- Fixed contact that earths one phase when a pair of switch blades swings onto it.
- Datum: the blades' shaft, seen from the front; x to the right, y up.
- The blades are 30 mm wide with round ends centred 139 mm from the shaft. At the pivot they lie on an 8 mm terminal; their free ends stand about 7 mm apart. A spring presses them together with 400 N.
- Earthed, their end is centred at x = -130.6, y = -47.5. Open, they point 55° higher, at 145° from +x, and must keep at least 87 mm from earthed metal here.
- A copper earth rail, 30 mm wide, runs parallel to the shaft. Its top face is centred at x = -140, y = -100.
- Fault current: 20 kA for 2 s in each phase; the rail joins the three.
- Room: an insulating sheet at x = -172.5; the next phase is 150 mm along the shaft.
- Dry air, no servicing. 2,700 a year.

The blades need a tongue as thick as their pivot terminal, so that they close parallel on it: 8 mm. With 30 mm of width the section is 240 mm², and 20 kA makes 83 A/mm², which heats copper by about 80 K in 2 s.

The part is an angle, laser-cut from 8 mm copper ETP and bent once with a 10 mm inside radius. Its foot is silver-brazed to the rail, so no bolt can loosen in a tank that is never opened. Behind the bend 38 mm of the foot lie flat, which gives a joint of 38 × 30 = 1,140 mm².

The tongue stands 60.5 mm above the rail, 8 mm past the centre of the blades' ends. Its upper corner is then 89 mm from the open blade; a taller tongue would soon use up the 2 mm in hand.

The tip is milled from both sides to 4 mm. It enters the 7 mm gap freely, and its 30° flanks spread the blades. Silver plating keeps the rubbing faces conducting.

The model, in CadQuery:

```python
"""Earth contact."""

from math import cos, radians, sin, tan
import cadquery as cq


def polar(r, angle, about=(0, 0)):
    return (about[0] + r * cos(radians(angle)), about[1] + r * sin(radians(angle)))


BAR_W = 30
BAR_T = 8
BAR_BEND = 10
BLADE_R = 139
SWITCH_STEP = 55
BLADE_OPEN = 90 + SWITCH_STEP
EARTHED_AT = polar(BLADE_R, BLADE_OPEN + SWITCH_STEP)
EARTH_RAIL_AT = (-140, -100)

EARTH_FOOT = 52
LEAD_IN = BAR_T / 4 / tan(radians(30))


def lead_in(edge, middle, way):
    """The two bevels that spread the blades: at a tongue's edge, with the metal on the side of way."""
    bevels = cq.Workplane("YZ")
    for s in (-1, 1):
        bevels = bevels.polyline([
            (edge, middle + s * BAR_T / 4),
            (edge, middle + s * BAR_T / 2),
            (edge + way * LEAD_IN, middle + s * BAR_T / 2),
        ]).close()
    return bevels.extrude(BAR_W / 2, both=True)


EARTH_TONGUE = EARTHED_AT[1] - EARTH_RAIL_AT[1] + 8


def earth_angle():
    """Its foot on y = 0, its tongue about z = 0."""
    return (
        cq.Workplane("YZ")
        .polyline([
            (EARTH_TONGUE, BAR_T / 2),
            (0, BAR_T / 2),
            (0, -EARTH_FOOT),
            (BAR_T, -EARTH_FOOT),
            (BAR_T, -BAR_T / 2),
            (EARTH_TONGUE, -BAR_T / 2),
        ])
        .close()
        .extrude(BAR_W / 2, both=True)
        .edges(cq.selectors.NearestToPointSelector((0, 0, BAR_T / 2)))
        .fillet(BAR_BEND + BAR_T)
        .edges(cq.selectors.NearestToPointSelector((0, BAR_T, -BAR_T / 2)))
        .fillet(BAR_BEND)
    )


def make_earth_contact():
    return earth_angle().cut(lead_in(EARTH_TONGUE, 0, -1))


result = make_earth_contact()
```
